A 10 W video transmitter in a quadcopter's nose is cooled from below by passing air, and this part carries its left edge 14.2 mm above the bottom plate, while showing green light from a 15 × 5 mm LED strip behind it. Two M2 screws run up through it into the transmitter, 12.75 mm left of the craft's centre line and 25.5 mm apart; the transmitter's heat sink hangs down 3 mm and reaches 9.5 mm from that line. Ahead of the front screw a camera cage leaves 5.9 mm up to a height of 5.8 mm, then 12.4 mm, narrowing to 9 mm at the top; behind the rear screw there are 3.2 mm. The transmitter weighs 16 g, grass and dust fly past, and 10,000 are needed a year.

Screw clamping, warmth from the transmitter and a fine louvred shape suit glass-filled PA6, injection moulded: it creeps less under the screws than plain nylon.

Two square posts of 4.4 mm surround the screws and act as spacers, so the transmitter's load goes straight down to the plate. Between them a wall carries louvres, 3 mm deep at a 6.4 mm pitch. Each of the three vents opens just behind a fin, which shelters it from grass coming from ahead.

The vents are 2.4 mm wide and 8 mm high at the inner face. A narrow light guide can cross the middle of each and leave room for air above and below, so light and cooling share the same openings.

The part leaves its mould sideways, and the walls and vents have 1° of draft. The posts stand 2.65 mm inward from the wall, and without draft would drag on the steel all that way; so their front and rear sides have the same 1°, which takes 0.05 mm off each at the inner end. Their top and bottom stay square, as they carry the transmitter and stand on the plate; over so short a draw they come free if the mould is polished there. The screw holes lie across that direction and are cored by tapered pins, from 2.2 mm upward. The nose of the wall reaches forward above the cage's lug, to close the gap there. A solid nose would be 4.8 mm thick, and fins shaped as wedges would reach the same 4.8 mm, while the wall at the floor of the grooves between them is 1.8 mm; such a nose and fins would be likely to show sink marks and hold voids. So the nose is cored from the inner face, which leaves walls of about 1.8 mm, and the grooves' floors are 4.2 mm wide, which leaves fins 2.2 mm thick at the root.

The part in build123d (millimetres):

```python
"""Gill left. x runs to the craft's left from its centre line, the nose points to -y, and the bottom plate's top face is at z = 9.5."""

import functools
import math
from build123d import *

M2_CLEAR = 2.2
DRAFT = 1.0
BOTTOM_Z = 7
BOTTOM_T = 2.5
DECK_Z = BOTTOM_Z + BOTTOM_T
VIDEO_Y = -46.3
VIDEO_Z = 23.7
VIDEO_HOLES = 25.5
GILL_IN, GILL_OUT, GILL_ROOT, GILL_POST_D = 13.2, 18, 15, 4.4
GILL_SIDE = [(-64.7, DECK_Z), (-31, DECK_Z), (-31, VIDEO_Z), (-67.4, VIDEO_Z), (-70, 17), (-69.2, 15.7), (-64.7, 15.7)]
GILL_FLAT = (13.5, 20)
GILL_CORE = [(-62.9, 11.3), (-61.25, 11.3), (-61.25, 21.9), (-66.2, 21.9), (-67.9, 17.5), (-62.9, 17.5)]  # the nose's hollow, as (y, z); it ends flush with the front post
GILL_CORE_SECTION = [(GILL_IN, 9), (16.2, 14), (16.2, 19.3), (GILL_IN, 22.9)]  # and as (x, z), 1.8 inside the outer face
GILL_FIRST, GILL_PITCH, GILL_GROOVE, GILLS = -59.5, 6.4, 4.6, 5
GILL_VENT_W, GILL_VENT_H, GILL_LIGHT_Z = 2.8, 8, 17


def pairs(*places):
    return [(side * x, y) for x, y in places for side in (1, -1)]


def corners(x, y):
    return pairs((x, -y), (x, y))


def anticlockwise(points):
    return list(points) if sum(a[0] * b[1] - b[0] * a[1] for a, b in zip(points, [*points[1:], points[0]])) > 0 else list(points)[::-1]


def grown(points, by):
    """The polygon with each side moved outward."""
    points, out = anticlockwise(points), []
    for a, b, c in zip([points[-1], *points], points, [*points[1:], points[0]]):
        m, n = (Vector(q[1] - p[1], p[0] - q[0]).normalized() for p, q in ((a, b), (b, c)))
        shift = (m + n) * (by / (1 + m.dot(n)))
        out.append((b[0] + shift.X, b[1] + shift.Y))
    return out


def outline(points, plane=Plane.XY, outer=0.0, inner=0.0):
    """A polygon as a sketch, with radii on its outer and inner corners; on a short side the radius is what fits."""
    points, turns = [Vector(p) for p in anticlockwise(points)], []
    bends = [(b, a - b, c - b, math.radians((a - b).get_angle(c - b)) / 2) for a, b, c in zip([points[-1], *points], points, [*points[1:], points[0]])]
    needs = [(outer if on.cross(back).Z > 0 else inner) / math.tan(half) for _, back, on, half in bends]
    for k, (b, back, on, half) in enumerate(bends):
        tangent = min(needs[k], *(max(0.495 * edge.length, 0.99 * edge.length - needs[n % len(needs)]) for edge, n in ((back, k - 1), (on, k + 1))))
        back, on = back.normalized(), on.normalized()
        crown = b + (back + on).normalized() * (tangent * (1 - math.sin(half)) / math.cos(half)) if tangent > 1e-3 else None
        turns.append((b + back * tangent, crown, b + on * tangent) if crown else (b, None, b))
    edges = []
    for (start, crown, end), following in zip(turns, [*turns[1:], turns[0]]):
        edges += [Edge.make_three_point_arc(start, crown, end)] if crown else []
        edges.append(Edge.make_line(end, following[0]))
    return plane * Face(Wire(edges))


def drafted(points, plane, depth, draft=DRAFT):
    """A polygon extruded with draft and sharp corners: it narrows as it leaves its plane."""
    foot = [plane.from_local_coords(p) for p in anticlockwise(points)]
    top = [plane.from_local_coords((*p, depth)) for p in grown(points, -abs(depth) * math.tan(math.radians(draft)))]
    walls = [[foot[k - 1], foot[k], top[k], top[k - 1]] for k in range(len(foot))]
    return Solid(Shell([Face(Wire.make_polygon(f)) for f in (foot, top, *walls)])).fix()


def box_points(u, v, width, height):
    return [(u - width / 2, v - height / 2), (u + width / 2, v - height / 2), (u + width / 2, v + height / 2), (u - width / 2, v + height / 2)]


def side(x):
    return Plane.YZ.offset(x)


VIDEO_SCREWS = [(x, VIDEO_Y + y) for x, y in corners(VIDEO_HOLES / 2, VIDEO_HOLES / 2)]
GILL_STEPS = [GILL_FIRST + k * GILL_PITCH for k in range(GILLS)]
GILL_VENTS = [y + GILL_VENT_W / 2 + 0.2 for y in GILL_STEPS[1:-1]]


def gill_pins():
    """The two screw holes, with draft."""
    return [Pos(x, y, DECK_Z) * Solid.make_cone(M2_CLEAR / 2, M2_CLEAR / 2 + 0.2, 20) for x, y in VIDEO_SCREWS[::2]]


def gill_core():
    """The hollow in the nose, open to the inner face; it leaves walls of about 1.8."""
    with BuildPart() as core:
        add(drafted(GILL_CORE, side(GILL_IN), GILL_OUT - GILL_IN))
        extrude(outline(GILL_CORE_SECTION, Plane.XZ), 80, mode=Mode.INTERSECT)
    return core.part


@functools.cache
def make_gill_left():
    half = GILL_POST_D / 2
    with BuildPart() as gill:
        add(drafted(GILL_SIDE, side(GILL_IN), GILL_OUT - GILL_IN))
        extrude(outline([(GILL_IN, DECK_Z - 1), (GILL_ROOT, DECK_Z - 1), (GILL_OUT, GILL_FLAT[0]), (GILL_OUT, GILL_FLAT[1]), (GILL_ROOT - 0.6, VIDEO_Z + 0.6), (GILL_IN, VIDEO_Z + 0.6)], Plane.XZ), 80, mode=Mode.INTERSECT)
        add(gill_core(), mode=Mode.SUBTRACT)
        for y in GILL_STEPS:
            extrude(outline([(GILL_OUT + 0.1, y), (GILL_ROOT, y + 0.2), (GILL_ROOT, y + GILL_GROOVE - 0.2), (GILL_OUT + 0.1, y + GILL_GROOVE)]), 30, mode=Mode.SUBTRACT)
        for y in GILL_VENTS:
            add(drafted(box_points(y, GILL_LIGHT_Z, GILL_VENT_W - 0.4, GILL_VENT_H), side(GILL_IN), 6, -DRAFT), mode=Mode.SUBTRACT)
        for x, y in VIDEO_SCREWS[::2]:
            tip = half - (GILL_IN - x + half) * math.tan(math.radians(DRAFT))  # draft in front and behind; top and bottom are square, to bear
            extrude(outline([(GILL_IN, y - half), (GILL_IN, y + half), (x - half, y + tip), (x - half, y - tip)], Plane.XY.offset(DECK_Z)), VIDEO_Z - DECK_Z)
        add(gill_pins(), mode=Mode.SUBTRACT)
    return gill.part


result = make_gill_left()
```
